Three wires leave an exoskeleton's control box for each leg through a port in its side. The port needs closing, and the wires must not chafe on its metal edge.

- The port is 18 × 10 mm with fully rounded ends, in a wall 3 mm thick.
- The wires are 2.4, 2.4 and 3 mm thick. They should lie side by side, in that order.
- Both ends of the harness already carry plugs wider than any wire, and the workshop changes a harness whole.
- The cable outside moves a little with every step, and that pull should not reach the circuit board's plugs.
- Indoor dust only. There are two ports a frame, so 100 a year.

Since the plugs are already on, the wires can't be threaded through closed holes. The gland is therefore slit: a 0.5 mm cut runs from one end through all three holes, and the wires are laid in from the side.

It is cut from 4 mm rubber sheet, slightly thicker than the wall. The shape has no third dimension, so no mould is needed.

The outline is 18.4 × 10.4 mm, 0.2 mm larger than the port all round. Pressed in, the rubber nearly closes the slit and grips the wires, whose holes are cut to their own diameters. A little glue keeps it in the port.

The holes are 3.9 mm apart. That leaves 1.5 mm of rubber between the thin wires and 1.2 mm beside the thick one, so they can't rub on each other.

The model, in CadQuery:

```python
"""Port gland."""

import cadquery as cq

PORT = (18, 10)
WIRE_D = (2.4, 2.4, 3)
WIRE_PITCH = 3.9
GLAND_T = 4
GLAND_SQUEEZE = 0.2
GLAND_SLIT = 0.5

size = PORT
radius = PORT[1] / 2

rubber = (
    cq.Workplane("XY")
    .box(size[0] + 2 * GLAND_SQUEEZE, size[1] + 2 * GLAND_SQUEEZE, GLAND_T)
    .edges("|Z")
    .fillet(radius)
)

for k, d in enumerate(WIRE_D):
    rubber = (
        rubber.faces(">Z")
        .workplane(origin=((k - 1) * WIRE_PITCH, 0, 0))
        .hole(d)
    )

slit = (
    cq.Workplane("XY")
    .box(size[0] + WIRE_PITCH, GLAND_SLIT, GLAND_T, centered=(False, True, True))
    .translate((-size[0], 0, 0))
)

result = rubber.cut(slit)
```
